Design a cover for the sawn end of a 45 × 45 mm aluminium profile, at about knee height on a machine where people pass. The profile has 2 mm corner radii and, in its centre, a ribbed screw core that measures 6.8 mm between the ribs and is open for well over 10 mm. The cover must hide the sharp edges, go on by hand or with a mallet, and stay on without tools or glue. It carries no load beyond a knock. Quantity: 600 a year.

A lid with one peg does the job, moulded in PA6, which is tough enough to be knocked and to let the core's ribs bite.

The lid matches the profile, 45 square with 2 mm corners, and is 3 thick. Its sides lean in by 3°, which releases it from the mould and leaves no lip to catch a sleeve.

The peg is 10 long. It starts at 6.3 across, so it finds the core easily, and grows to 7.1 near the lid, 0.3 more than the core. An extruded core of this size can vary by about 0.15 either way: in one of 6.95, a peg of 6.88 would be 0.07 loose and the cover would drop off. At 7.1 the press is 0.15 in the widest core and 0.45 in the tightest. Only the last 4 to 7 mm grip, and a mallet seats them. A tapered bore of about 3.4 keeps the peg's wall near 1.85 at its root; a solid peg would leave a thick lump that sinks the lid's face. The bore stops at the lid, so the outside stays closed.

The model, in build123d:

```python
"""Shelf arm cap."""

from build123d import *

Z = Vector(0, 0, 1)
GRID = 45
BEAM_CORNER = 2
CAP_THICKNESS, CAP_PEG, CAP_PEG_LENGTH, CAP_PEG_BORE = 3, 7.1, 10, 3.4  # the peg is pressed into a core of 6.8, which varies by 0.15 either way


def spot(at, z=Z, x=None):
    """A place, with the piece's z and x axes along the given ways."""
    return Plane(at, x_dir=x, z_dir=z).location


def half_section(profile):
    with BuildSketch(Plane.XZ) as section:
        Polygon(*profile, align=None)
    return section.sketch


def hole_cutter(hole):
    r = hole.d / 2
    if hole.recess:
        mouth = [(hole.recess / 2, -0.2), (hole.recess / 2, hole.recess_depth), (r, hole.recess_depth)]
    elif hole.sink:
        mouth = [(hole.sink / 2 + 0.2, -0.2), (r, hole.sink / 2 - r)]
    else:
        r = max(r, hole.thread / 2)
        mouth = [(r, -0.2)]
    if hole.blind:
        run_out = [(r, hole.length), (hole.d / 2, hole.length)] if hole.thread else []
        end = [*run_out, (hole.d / 2, hole.depth), (0, hole.depth + 0.3 * hole.d)]
    else:
        end = [(r, hole.depth + 0.2), (0, hole.depth + 0.2)]
    section = Face(Wire.make_polygon([(x, 0, z) for x, z in [(0, -0.2), *mouth, *end]]))
    return Solid.revolve(section, 360, Axis.Z).moved(spot(hole.at, hole.along))


def drill(holes):
    """Cuts the holes in the part that is being built."""
    add([hole_cutter(hole) for hole in holes], mode=Mode.SUBTRACT)


def slot_section(slot):
    with BuildSketch(Plane.XY.offset(slot.bottom)) as section:
        with Locations((slot.x, 0)):
            SlotOverall(slot.length, slot.width)
    return section.sketch


def turned_piece(profile, holes=(), slots=()):
    with BuildPart() as piece:
        revolve(half_section(profile), Axis.Z)
        if holes:
            drill(holes)
        for slot in slots:
            extrude(slot_section(slot), slot.top - slot.bottom, dir=Z, mode=Mode.SUBTRACT)
    return piece.part


def row(count):
    return [(k - (count - 1) / 2) * GRID for k in range(count)]


def cores(cols, rows):
    return [(x, y) for x in row(cols) for y in row(rows)]


cols = 1
rows = 1

r, bore = CAP_PEG / 2, CAP_PEG_BORE / 2
peg = turned_piece([(bore + 0.2, -CAP_PEG_LENGTH), (r - 0.4, -CAP_PEG_LENGTH), (r, -CAP_THICKNESS), (r, 0), (bore, 0)])
with BuildPart() as cap:
    with BuildSketch():
        RectangleRounded(cols * GRID, rows * GRID, BEAM_CORNER)
    extrude(amount=CAP_THICKNESS, taper=3)
    with Locations(*cores(cols, rows)):
        add(peg)

result = cap.part
```
